Around a flange's rim, M5 screws clamp the balls of rod ends, and this part holds each ball off the rim. It sits on a flat seat 8.2 mm wide, 34.5 mm from the flange's axis, and bears on the ball's flat face, which is 7.7 mm across and 4 mm from the ball's centre. Neighbouring screws are radial and 24 degrees apart, and their rod-end eyes, 16 mm across and 6 mm thick, must not touch. Each eye slants by up to 13 degrees, which brings its inner edge to 5.4 mm from the screw's axis. The strut pushes sideways on the ball with up to 200 N, the screw clamps with about 3,300 N, and the whole is baked at 200 °C. Yearly need: 1,800.

Length is the size that matters. The screws spread outward, so a longer spacer parts the eyes but lengthens the lever on the screw. At 5 mm the ball's centre is 43.5 mm from the axis and the eyes clear by over 1 mm; at 3 mm they would clear by only about 0.5 mm.

The outside is 8 mm. That covers the ball's face, fits the seat, and stays 1.4 mm clear of the slanted eye. The bore is 5.2 mm, a stock drill that clears the screw.

The load acts 9 mm from the seat: 200 × 9 = 1,800 N mm, or 44 MPa of bending on this ring. The clamp force presses it with 3,300/29 = 114 MPa, so neither face opens.

It is drilled and parted from bright 304 bar, then faced, because the ends must be parallel for the ball to sit square.

CAD program (CadQuery, mm):

```python
"""Spacer."""

import cadquery as cq

SPACER_D, SPACER_L = 8, 5
SPACER_BORE = 5.2

result = (
    cq.Workplane("XY")
    .circle(SPACER_D / 2)
    .circle(SPACER_BORE / 2)
    .extrude(SPACER_L)
)
```
